The screw cap of a drone's spray tank must not leak when the drone banks or is carried tilted. This part seals it.

- Tank neck: a flat rim, 100 mm inside and 116 mm outside. A strainer's flange, 104 mm across, lies flush in it and has to be held down too.
- Cap: a flat roof and a plain recess 116 mm across and 6 mm deep. The thread below it narrows to 113 mm, has a pitch of 3 mm and is tightened by hand.
- The part stays in the cap when the cap is taken off, without glue, and can be pulled out for washing.
- Liquid: water-based crop chemicals.
- Opened many times a day.

3,000 a year are needed, plus spares.

A flat rim against a flat roof needs no more than a flat ring. It is cut from 2 mm closed-cell EPDM sponge sheet on a steel-rule die; EPDM suits water-based chemicals.

The bore is 100 mm, level with the neck's opening, so the ring covers the whole rim. It also presses on the strainer's flange, which fills the inner 2 mm, and does not narrow the filler.

Outside it measures 116.6 mm in a 116 mm recess. That slight squeeze keeps it in the cap, the thread's crests catch it if it sticks to the rim, and a fingernail still gets it out.

At 2 mm it can give 0.3 mm, or 15%, which evens out a rim that is not quite true. With a 3 mm pitch that is a tenth of a turn after first contact.

Solid EPDM is too stiff for that. At a modulus of about 4 MPa, 15% over the rim's 2,700 mm² takes 1.6 kN. With friction of 0.2 in the thread and 0.3 under the ring, that is some 45 N m, and a hand gives about 10. The sponge must therefore be a soft grade that gives 15% at 0.03 to 0.05 MPa: at most 140 N and 4 N m. The liquid, 0.7 m deep at most, presses with only 0.007 MPa.

The part in CadQuery (millimetres):

```python
"""Cap gasket."""

import cadquery as cq

FILLER_D = 116
FILLER_MOUTH = 100
GASKET_T = 2

result = (
    cq.Workplane("XY")
    .circle((FILLER_D + 0.6) / 2)
    .circle(FILLER_MOUTH / 2)
    .extrude(GASKET_T)
)
```
